The outer side of an exoskeleton's hip housing shows screw heads and a 24 mm inspection hole. This part covers them and gives the leg a clean face. Datum: the hip axis, x forward, y up.

- Housing: a flat side whose edges are rounded by 4 mm. Its outline is a 39 mm radius round the axis, running back to a heel. A neck rises from there, leaning 13° back. Measured square to that lean, the neck lies between 29.5 and 113 mm behind the axis.
- Behind the neck a lug runs back to x = −143, between y = 22 and 88.
- The right leg's M4 screw heads sit in 7.7 mm recesses at (−134, 55), (−67.9, 80.8), (−77.5, −46.6) and (−35, 34). The left leg's face inward.
- The motor's cover crosses the neck 106 mm above the axis, measured along the lean.
- M3 threads at (−122, 70.4), (−97.7, −34.9), (−60.3, 87.7), (−17, −27) and (30, 8). The second is 5 mm deep; the others go through a 4 mm wall, with the moving drive behind it.
- A 76 mm round badge base will be glued on at (−68, 4).
- Arms and crutches brush past, so it must add very little thickness.
- It comes off at the yearly service. Left and right legs share it; 200 a year.

Very little thickness and a flat seat point to a plain sheet. I rout it from 1.5 mm phenolic laminate, which is stiff, takes knocks and glue, and needs no tool at 200 a year.

The outline follows the housing 4 mm inside its edge, but cuts straight across the lug, apart from one tab. Except in the hollow of the front edge, the sheet then lies wholly on the flat and the housing's rounding stays visible, with no raw edge overhanging it. Round the joint that makes a 35 mm radius. The top edge stops 1 mm short of the motor's cover, so either can come off alone.

Two screws on the right leg need more than that line. A straight rear edge leaves the head on the lug, at (−134, 55), 9 mm outside, so a tab runs back to x = −139 between y = 45 and 65, still on the flat. In the hollow of the front edge, the flat's own radius of 29 mm shows the recess at (−35, 34) by 1 mm. The sheet has 32 mm there, which covers the recess with 0.2 mm to spare. This takes its edge 1.2 mm over the rounding, where the gap beneath is only 0.2 mm, too little to catch a sleeve.

Five 3.4 mm holes match the threads. An M3 × 5 button screw then has 3.5 mm of thread in the housing, ends 0.5 mm short of the wall's inner face, and its low head doesn't catch a sleeve. Nothing is countersunk, because 1.5 mm is too thin for a screw's cone.

With plain through holes the sheet has no inside or outside, so the same piece fits both legs.

The part in CadQuery (millimetres):

```python
"""Hip side cover."""

import math
import cadquery as cq

CLEAR = {3: 3.4}
JOINT_R = 39
SKIN_T = 1.5
EDGE_R = 4
COVER_FOOT = -46
HOLLOW_R = 32  # 3 more than the flat's own: it covers the screw recess in front of the neck

HIP_TILT = 13  # of the screw from the upright, backward
HIP_OFFSET = -79  # of the screw ahead of the joint
HIP_RISE = 152  # of the motor housing above the joint


def polar(r, angle, about=(0, 0)):
    return about[0] + r * math.cos(math.radians(angle)), about[1] + r * math.sin(math.radians(angle))


def hip_at(x, z, *radius):
    """A point of the drive unit, in the leg's plane."""
    return (*polar(HIP_OFFSET + x, HIP_TILT, polar(HIP_RISE + z, HIP_TILT + 90)), *radius)


HIP_FRONT = 49.5
HIP_SKIN_SCREWS = [hip_at(-24, -56), hip_at(-24, -164), hip_at(40, -53), (-17, -27), (30, 8)]


def outline(*corners):
    """A closed wire through corners (x, y), or (x, y, radius) where they are rounded."""
    points, turns = [cq.Vector(c[0], c[1]) for c in corners], []
    for k, (p, corner) in enumerate(zip(points, corners)):
        if len(corner) < 3:
            turns.append((p, None, p))
            continue
        back = (points[k - 1] - p).normalized()
        on = (points[(k + 1) % len(points)] - p).normalized()
        half = math.acos(back.dot(on)) / 2
        reach = corner[2] / math.tan(half)
        middle = p + (back + on).normalized() * (corner[2] / math.sin(half) - corner[2])
        turns.append((p + back * reach, middle, p + on * reach))
    end = turns[0][0]
    wire = cq.Workplane("XY").moveTo(end.x, end.y)
    for a, middle, b in turns:
        if (a - end).Length > 1e-5:
            wire = wire.lineTo(a.x, a.y)
        if middle is not None:
            wire = wire.threePointArc((middle.x, middle.y), (b.x, b.y))
        end = b
    return wire.close()


def around(r, first, last, about=(0, 0)):
    """Corners that an outline rounds into one arc about a point; their neighbours lie on the tangents at its ends."""
    step = (last - first) / 2
    return [(*polar(r / math.cos(math.radians(step / 2)), first + step * k, about), r) for k in (0.5, 1.5)]


# the hip housing's corners from the front of its neck, round the joint, to its heel
r, level = JOINT_R - EDGE_R, -HIP_RISE
hollow = hip_at(HIP_FRONT - EDGE_R, level + r, HOLLOW_R)
nose = [*around(r, HIP_TILT + 90, HIP_TILT - 90), hip_at(EDGE_R - 34, level - r, 28 - EDGE_R)]
tab = [hip_at(-30, -80.65, 3), (-139, 45, 4), (-139, 65, 4), hip_at(-30, -60.13, 3)]  # over the screw head on the lug; its roots lie on the rear edge

result = (
    outline(hip_at(-30, COVER_FOOT - 1, 3), hip_at(HIP_FRONT - EDGE_R, COVER_FOOT - 1, 3), hollow, *nose, *tab)
    .pushPoints(HIP_SKIN_SCREWS)
    .circle(CLEAR[3] / 2)
    .extrude(SKIN_T)
)
```
